- Clear front of a marker lamp at the tip of a drone's arm. It should be seen from the side as well as from ahead.
- Datum: the rim of the round lamp housing, x forward.
- Rim: 42 mm outside, 38 mm bore.
- Behind it, a board with six small LEDs, its face at x = -5.4. Two screw heads reach to x = -3.6, centred 13.5 mm off the axis.
- Room ahead of the rim: 12 mm.
- Lamp power about 1 W; the board gets hot.
- Knocks from crates and stones; sun, crop spray, daily hosing.
- The joint must keep water out.
- Quantity: 8,000 a year.

Knocks rule out glass and make acrylic a risk, so I choose clear polycarbonate, in a UV-stabilised grade because of the sun, moulded in a polished tool. Some spray additives can craze it, which has to be tested with the products in use.

The lens is a shallow dome that rises 7 mm from the rim, with a wall of about 2 mm between its facets. It does not cool evenly: the band just ahead of the rim is 3.6 mm thick, and so is the wall through the outer facets. These places cool last and can sink or hold voids, so the mould must be gated at the band and packed until the gate freezes, and the first mouldings checked for voids. The dome sends some light sideways. Nineteen small octagonal facets stand 0.7 to 1.5 mm proud of its front and break up the points of the LEDs, so the whole lamp seems lit.

A spigot enters the housing by 2.5 mm. At 37.9 mm across it has 0.05 mm of play all round, which centres the lens and leaves a thin film for the adhesive that seals it. Its end stops 1.1 mm ahead of the plane of the screw heads. The outside runs flush with the 42 mm rim, with no ledge to hold dirt.

The part in build123d (millimetres):

```python
"""Lamp lens. The housing's rim, the brief's datum, lies at x = 48."""

from functools import cache
from build123d import *

LAMP_D = 42
LAMP_X = (31, 48)
LENS_X = 55
LENS_FACETS = [(0, 1), (7, 6), (14, 12)]  # rings of (radius, count)


def outline(points, r=0.0):
    """A polygon, with corners of radius r."""
    if sum(a[0] * b[1] - a[1] * b[0] for a, b in zip(points, [*points[1:], points[0]])) < 0:
        points = points[::-1]
    with BuildSketch() as s:
        Polygon(*points, align=None)
        if r:
            fillet(s.vertices(), r)
    return s.sketch


def mirrored(half):
    """A whole outline from its +x half."""
    return [*half, *((-x, y) for x, y in half[::-1])]


def octagon(across, corner):
    a = across / 2
    return mirrored([(a - corner, -a), (a, corner - a), (a, a - corner), (a - corner, a)])


def turned(profile, axis=Axis.Z, mode=Mode.ADD):
    """Revolves (radius, place along the axis) points about Z or X."""
    section = Plane.XZ * outline(profile) if axis == Axis.Z else outline([(s, r) for r, s in profile])
    revolve(section.faces(), axis, mode=mode)


@cache
def make_lamp_lens():
    x, r = LAMP_X[1], LAMP_D / 2
    with BuildPart() as p:
        turned([(0, LENS_X), (10, LENS_X - 0.3), (r - 3.5, LENS_X - 1.2), (r - 0.1, LENS_X - 4), (r, x), (r - 2.05, x), (r - 2.1, x - 2.5), (r - 3.5, x - 2.5),
                (r - 3.7, LENS_X - 4.2), (r - 5, LENS_X - 3.2), (10, LENS_X - 2.4), (0, LENS_X - 2.1)], Axis.X)
        facet = loft([Pos(0, 0, z) * outline(octagon(af, 0.3 * af)) for z, af in ((-1.5, 6.2), (-0.3, 6), (0.7, 2.4))], ruled=True, mode=Mode.PRIVATE)
        for radius, count in LENS_FACETS:
            with Locations(Plane.YZ.offset(LENS_X)), PolarLocations(radius, count):
                add(facet)
    return p.part


result = make_lamp_lens()
```
